This part carries the low safety scanner of a driverless truck and joins the two halves of its bumper.

Use the bumper's rear face and the centreline as datum. The halves end 42 mm either side of the centreline. They are 33 mm deep and 40 mm high, with their undersides 28 mm above the floor. The scanner's base is 80 x 80 x 32 mm, centred 5 mm ahead of the rear face, and its top should be level with the bumper's so that the beam passes over. Four M5 threads in its underside, 10 mm deep, are 36 mm apart along the truck and 60 mm across. Nothing may hang below the bumper. Rubber edges reach 40 mm behind the rear face and must stay the first thing to touch.

A push of 1 kN can act on the middle, with the bumper held 340 mm out on each side. 200 a year.

The heights settle the thickness: a 40 mm bumper less a 32 mm scanner base leaves 8 mm. A flat S235 plate of that thickness, welded between the bumper halves and flush with their undersides, puts both tops level.

It is 84 mm wide to fill the gap and 60 mm long. It starts at the halves' front faces and ends 27 mm behind their rear faces, 13 mm short of the rubber.

The joint to each half is the weak place, because only 33 mm of the plate's edge meets the bar. There 500 N x 298 mm on a section 33 x 8 mm gives about 103 MPa.

The plate is laser-cut, then drilled and countersunk from below for M5 screws. Their heads stay inside the plate, and an M5 x 16 screw reaches 8 mm into the scanner.

CAD program (build123d, mm):

```python
"""Scanner seat.

x runs to the rear, with the bumper's rear face at x = 545; y runs across from the centreline, z up from the bumper's underside.
"""

from build123d import *

BUMPER_FRONT = 512
SCANNER_X = 540
SEAT_W, SEAT_T, SEAT_BACK, SCANNER_SCREWS = 84, 8, 572, (36, 60)  # the scanner's seat
CLEAR = {3: 3.4, 4: 4.5, 5: 5.5, 6: 6.6, 8: 9, 10: 11, 12: 13.5, 16: 17.5}  # ISO 273 medium
SINK = 2.24  # ISO 10642 head, in diameters
SIDES = (-1, 1)
UP = (0, 0, 1)
DOWN = (0, 0, -1)
BACK = (1, 0, 0)
FAR = (0, 1, 0)


def grid(size, centre=(0, 0)):
    return [(centre[0] + a * size[0] / 2, centre[1] + b * size[1] / 2) for a in SIDES for b in SIDES]


def place(origin, z=UP, x=None):
    """A place with that z; unless x is given, its x lies as near to the rear as it can."""
    z = Vector(z).normalized()
    return Plane(origin, x or (FAR if abs(z.X) > 0.99 else Vector(BACK) - z * z.X), z).location


def block(x0, x1, y0, y1, z0, z1, mode=Mode.ADD):
    with Locations(((x0 + x1) / 2, (y0 + y1) / 2, (z0 + z1) / 2)):
        Box(abs(x1 - x0), abs(y1 - y0), abs(z1 - z0), mode=mode)


with BuildPart() as seat:
    block(BUMPER_FRONT, SEAT_BACK, -SEAT_W / 2, SEAT_W / 2, 0, SEAT_T)
    with Locations(*(place((*at, 0), DOWN) for at in grid(SCANNER_SCREWS, (SCANNER_X, 0)))):
        CounterSinkHole(CLEAR[5] / 2, SINK * 2.5, counter_sink_angle=90)

result = seat.part
```
